This part enters a square rack-rail hole from the front by hand, grips the rail and carries an equipment ear. Distances run from the rail's front face and the thread's axis.

- Hole 9.2 to 9.89 mm, rail 1.2 to 2.2 thick.
- A lock plate, 3.0 thick with a 6.5 hole, slides on against the rail. Its rear channel is 2.2 deep, from 1.3 on one side of the axis to 4.6 on the other. In the channel the hole is sunk to 7.8, 0.4 deep.
- On the 1.3 side, two prongs reach 2.8 behind the face, 1.3 to 3.8 off the axis. They must snap onto this part. Their barbs start 1.2 behind it, 5.5 apart; ahead of 0.8, 6.4 is free as far as 2.2 off the axis.
- Ear: 6.4 slot, up to 4 thick. Then an M6 × 1 nut: mouth 6.7, 4 deep; full thread from 5.

Loads: 49 N down, with the 1.3 and 4.6 sides lying left and right; 390 N pull. Reach behind: 20 at most. We need 2,000,000 a year from two-part moulds without slides.

The hole must pass a hook that then holds 390 N, so one side is a solid shoulder, 1.5 high, and only the other is sprung. A U 1.4 thick carries that leg, with a barb 0.8 high. The free span of 10.3 still presses in a 9.89 hole, and the 8.9 wide block enters a 9.2 one.

Flange to shoulder is 2.3, for the thickest rail. The flange is 1.0 thick in the 2.2 channel, so the nut can draw the stud 1.2 forward and grip a 1.2 rail.

A keel 5.2 wide carries catches 6.2 across, which the barbs snap behind. The shank is 6.2, for the ear's slot. Full thread runs to 20.2 in front of the rail, so 8.2 engages beyond a 4 mm ear.

PA6-GF30 is stiff, yet bends enough for the U. Parting through the axis, in the loop's plane, makes hook and thread without slides; faces have 0.5° of draft. The full pull may bend the thread's core too far, and years of it would overload the shoulder's root.

The part in CadQuery (millimetres):

```python
"""Stud.

Drawn with x = 0 on the rail's front face, +X behind it and the thread's axis along X; the brief's 1.3 side is -Z.
The last line turns the finished stud 8 degrees about Y, so that its spring leg lies along X.
"""

import cadquery as cq
from math import cos, radians, sin, tan

DRAFT = 0.5
THREAD_D, PITCH, FLANK = 6.0, 1.0, 30
CREST_D, ROOT_D, ROOT_LAND, THREAD_FLATS = 5.9, 4.75, 0.2, 4.5
TIP_X, THREAD_END_X, TIP_D, TIP_L = -21.5, -5.8, 3.4, 1.3
SHANK_D, SHANK_LEAD, STEP_X, BLEND_R, BLEND_Z = 6.2, 0.9, -2.1, 0.8, -1.0
BLOCK_W, FLANGE_W, LOOP_W = 8.9, 12.0, 6.2
BLOCK_TOP, BLOCK_BOTTOM, BLOCK_L = 4.5, -1.2, 3.2
FLANGE_T, FLANGE_R = 1.0, 0.3
GRIP, SHOULDER_Z, SHOULDER_END = 2.3, 6.0, 4.8
ROOT_R, RELIEF_L, RELIEF_DEEP = 0.4, 1.0, 0.25  # the shoulder's root is rounded, and sunk a little to clear the rail's edge
ARM_ROOT, THROAT_X, THROAT_R = (6.5, 5.5), 4.1, 3.2
WAIST_FROM, WAIST_TO = 3.5, 7.2
BEND_AT, BEND_R, BEND_T = (12.5, 1.3), 2.1, 1.4
ARM_SLOPE, LEG_SLOPE = 7, 8
KNEE_OUT, KNEE_IN, HEEL = (7.5, -2.9), (7.2, -1.5), (5.0, -5.6)
SEAT_Z, SEAT_END, BARB = -5.8, 3.2, (3.6, -6.7)
TOE_FRONT, TOE_BACK, TOE_Z, TOE_TOP = -0.3, 0.5, -7.1, -5.1
HUMP = [(3.4, -4.9), (4.3, -3.6), (5.4, -3.6)]
PAD_AT, PAD_D, PAD_W = (4.6, -4.6), 1.7, 8.6
KEEL_Z, KEEL_FLAT, KEEL_L = -2.1, 1.4, 3.0
KEEL_W, CATCH_W, CATCH_FROM, CATCH_TO, CATCH_ANGLE = 5.2, 6.2, 0.1, 0.8, 45
CATCH_END = CATCH_TO + (CATCH_W - KEEL_W) / 2 / tan(radians(CATCH_ANGLE))
PLAY = 0.1


def on_bend(radius, angle):
    return BEND_AT[0] + radius * cos(radians(angle)), BEND_AT[1] + radius * sin(radians(angle))


def round_corners(sketch, points, radii, inset=0):
    """Draw the inner corners of a polyline, each with its radius, set in to the right of the way."""
    points = [cq.Vector(*p) for p in points]
    for before, corner, after, r in zip(points, points[1:], points[2:], radii):
        u, v = (before - corner).normalized(), (after - corner).normalized()
        side_u, side_v = cq.Vector(-u.y, u.x), cq.Vector(v.y, -v.x)
        if r == 0:
            sharp = corner + (side_u + side_v) * (inset / (1 + side_u.dot(side_v)))
            sketch = sketch.lineTo(sharp.x, sharp.y)
            continue
        half = u.getAngle(v) / 2
        start = corner + u * (r / tan(half)) + side_u * inset
        middle = corner + (u + v).normalized() * (r / sin(half) - r) + (side_u + side_v).normalized() * inset
        end = corner + v * (r / tan(half)) + side_v * inset
        sketch = sketch.lineTo(start.x, start.y).threePointArc((middle.x, middle.y), (end.x, end.y))
    return sketch


def threaded_end():
    """The stud's moulded thread, from its tip to the plain shank."""
    length, rim = THREAD_END_X - TIP_X, CREST_D / 2 + 0.05
    mouth = ROOT_LAND / 2 + (rim - ROOT_D / 2) * tan(radians(FLANK))
    helix = cq.Workplane(obj=cq.Wire.makeHelix(PITCH, PITCH, ROOT_D / 2))
    groove = (
        cq.Workplane("XZ")
        .polyline([(ROOT_D / 2, ROOT_LAND / 2), (ROOT_D / 2, -ROOT_LAND / 2), (rim, -mouth), (rim, mouth)])
        .close()
        .sweep(helix, isFrenet=True)
    )
    rod = (
        cq.Workplane("XZ")
        .polyline([(0, 0), (TIP_D / 2, 0), (CREST_D / 2, TIP_L), (CREST_D / 2, length), (0, length)])
        .close()
        .revolve(360, (0, 0, 0), (0, 1, 0))
        .intersect(cq.Workplane().box(THREAD_FLATS, 2 * THREAD_D, 2 * length))
    )
    for turn in range(int(length / PITCH) + 1):
        rod = rod.cut(groove.translate((0, 0, (turn - 0.3) * PITCH)))
    along_x = cq.Location(cq.Plane(origin=(TIP_X, 0, 0), xDir=(0, 1, 0), normal=(1, 0, 0)))
    return cq.Workplane(obj=rod.val().moved(along_x))


def shank():
    """The plain shank: a lead-in for the ear, a blend into the flange, and a step up to the keel."""
    r, start, end = SHANK_D / 2, THREAD_END_X - SHANK_LEAD, 0.05 - FLANGE_T
    bulge = BLEND_R * sin(radians(45))
    blend = (
        cq.Workplane()
        .moveTo(end - BLEND_R, 0)
        .lineTo(end, 0)
        .lineTo(end, r + BLEND_R)
        .threePointArc((end - BLEND_R + bulge, r + BLEND_R - bulge), (end - BLEND_R, r))
        .close()
        .revolve(360, (0, 0, 0), (1, 0, 0))
        .intersect(
            cq.Workplane(origin=(0, 0, BLEND_Z)).box(2 * SHANK_D, 2 * SHANK_D, SHANK_D, centered=(True, True, False))
        )
    )
    rod = (
        cq.Workplane()
        .polyline([(start, 0), (end, 0), (end, r), (THREAD_END_X, r), (start, r - SHANK_LEAD)])
        .close()
        .revolve(360, (0, 0, 0), (1, 0, 0))
    )
    step = (
        cq.Workplane("XZ")
        .polyline([(STEP_X, -r), (end, -SHANK_D), (end, KEEL_Z + 0.1)])
        .close()
        .extrude(r, both=True)
    )
    return blend.union(rod).cut(step)


def half_keel():
    """The rib under the block, which stops the leg and carries the catches for the lock plate."""
    side = [(-FLANGE_T, 0), (-FLANGE_T, KEEL_Z), (KEEL_FLAT, KEEL_Z), (KEEL_L, BLOCK_BOTTOM - PLAY), (KEEL_L, 0)]
    plan = (
        cq.Workplane()
        .polyline([(-FLANGE_T, 0), (-FLANGE_T, -KEEL_W / 2), (CATCH_FROM, -CATCH_W / 2), (CATCH_TO, -CATCH_W / 2),
                   (CATCH_END, -KEEL_W / 2), (KEEL_L, -KEEL_W / 2), (KEEL_L, 0)])
        .close()
        .extrude(SHANK_D, both=True)
    )
    return (
        round_corners(cq.Workplane("XZ").moveTo(*side[0]), side, [0, 1, 0])
        .lineTo(*side[-1])
        .close()
        .extrude(CATCH_W / 2, taper=DRAFT)
        .intersect(plan)
    )


outer = BEND_R + BEND_T
arm_out, leg_out = on_bend(outer, 90 - ARM_SLOPE), on_bend(outer, LEG_SLOPE - 90)
arm_in, leg_in = on_bend(BEND_R, 90), on_bend(BEND_R, LEG_SLOPE - 90)


def outline(depth):
    """The stud's side view at a depth from the parting plane, drawn in by the draft."""
    inset = depth * tan(radians(DRAFT))
    r_out, r_in = outer - inset, BEND_R + inset
    upper = [arm_in, (THROAT_X, arm_in[1] - 0.3), (BLOCK_L, BLOCK_BOTTOM), (-FLANGE_T, BLOCK_BOTTOM),
             (-FLANGE_T, BLOCK_TOP), (GRIP - RELIEF_L, BLOCK_TOP), (GRIP, BLOCK_TOP - RELIEF_DEEP),
             (GRIP, SHOULDER_Z), (SHOULDER_END, SHOULDER_Z), ARM_ROOT, arm_out]
    lower = [leg_out, KNEE_OUT, HEEL, BARB, (SEAT_END, SEAT_Z), (TOE_BACK, SEAT_Z), (TOE_BACK, TOE_Z),
             (TOE_FRONT, TOE_Z), (TOE_FRONT, TOE_TOP), *HUMP, KNEE_IN, leg_in]
    sketch = cq.Workplane("XZ", origin=(0, -depth, 0)).moveTo(*on_bend(r_in, 90))
    sketch = (
        round_corners(sketch, upper, [THROAT_R, 0.5, 0, FLANGE_R, 1, ROOT_R, 0.3, 3, 3], inset)
        .lineTo(*on_bend(r_out, 90 - ARM_SLOPE))
        .threePointArc(on_bend(r_out, 0), on_bend(r_out, LEG_SLOPE - 90))
    )
    sketch = (
        round_corners(sketch, lower, [2, 3, 0.2, 0.3, 0.2, 0.3, 0.3, 0.9, 0.8, 1.1, 0.8, 2], inset)
        .lineTo(*on_bend(r_in, LEG_SLOPE - 90))
        .threePointArc(on_bend(r_in, 0), on_bend(r_in, 90))
    )
    return sketch.close().val()


keel, plain, thread = half_keel(), shank(), threaded_end()

# Flange, block, shoulder, U spring and barbed leg: one outline, drafted from the parting plane
stud = cq.Workplane(obj=cq.Solid.makeLoft([outline(0), outline(FLANGE_W / 2)], True))

# The flange lies on the rail at both sides of the hole; block and leg enter it, and the loop is narrower still
past_nose = BEND_AT[0] + 2 * outer
waist = [(-GRIP, -FLANGE_W / 2), (0, -FLANGE_W / 2), (0, -BLOCK_W / 2), (WAIST_FROM, -BLOCK_W / 2),
         (WAIST_TO, -LOOP_W / 2), (past_nose, -LOOP_W / 2), (past_nose, -FLANGE_W)]
stud = stud.cut(
    round_corners(cq.Workplane().moveTo(*waist[0]), waist, [0.2, FLANGE_R, 0, 4, 0])
    .lineTo(*waist[-1])
    .close()
    .extrude(BLOCK_W, both=True)
)
stud = stud.cut(
    cq.Workplane(origin=(0, -BLOCK_W / 2 - FLANGE_W, KEEL_Z - FLANGE_W))
    .box(GRIP, FLANGE_W, FLANGE_W, centered=(True, False, False))
)

# Round pad for an ejector pin
stud = stud.union(cq.Workplane("XZ").moveTo(*PAD_AT).circle(PAD_D / 2).extrude(PAD_W / 2))

stud = stud.union(keel).mirror("XZ", union=True).union(plain).union(thread)

result = stud.rotate((0, 0, 0), (0, 1, 0), LEG_SLOPE)
```
